- Three of these, 120° apart, clamp a resolver's stator in the back of a servo motor. The stator is turned to zero first, then locked.
- Datum: the resolver's axis and the top face of its rim.
- The rim is 36.8 across. Above it the body is 34 across, so the ledge to press on is 1.4 mm wide.
- Each cleat has an M3 screw at radius 23.5, tightened to 0.4 N m, about 670 N. The thread's face lies 0.5 mm below the datum.
- From radius 26 to 28.5 there is a fixed land, level with the datum.
- The resolver must lift out with the screws only loosened.
- Dry, warm, some vibration. 9,000 a year.

The cleat is a small bridge: one side rests on the outer land, the other on the rim, and the screw pulls down between them over the 0.5 mm gap. With the screw 2.5 mm from the land and 5.1 mm from the rim, about 220 N of the 670 N reaches the resolver.

It is a 12.6 mm disc with one flat, 4.8 mm from the hole. The round side reaches in to radius 17.2, so it covers 1.2 mm of the ledge and stays 0.2 mm off the body. Turned by half, the flat stands at 18.7, clear of the 18.4 rim, and the resolver lifts out.

A flat blank suits a progressive die. In 2.5 mm 304 stainless, bending beside the 3.4 mm hole is about 120 MPa, within the steel's yield. Tumbling takes off the burrs.

The part in CadQuery (millimetres):

```python
"""Cleat. Tightened to 0.4 N m; a half turn brings its flat to the resolver and frees it.

Drawn about the screw's axis, 23.5 from the resolver's; z = 0 is the underside, level with the rim's top face.
As it clamps, x points away from the resolver.
"""

import cadquery as cq

CLEAT_D, CLEAT_FLAT, CLEAT_CORNER_R, CLEAT_T = 12.6, 4.8, 1.5, 2.5
CLEAT_BOLT = (3, 8)
CLEARANCE = {2.5: 2.7, 3: 3.4, 4: 4.5}

cleat = (
    cq.Workplane("XY")
    .circle(CLEAT_D / 2)
    .extrude(CLEAT_T)
    .cut(
        cq.Workplane("XY", origin=(CLEAT_FLAT, 0, 0))
        .box(CLEAT_D, CLEAT_D, CLEAT_T, centered=(False, True, False))
    )
    .edges("|Z")
    .fillet(CLEAT_CORNER_R)
    .faces(">Z")
    .workplane(origin=(0, 0, CLEAT_T))
    .hole(CLEARANCE[CLEAT_BOLT[0]])
)

result = cleat
```
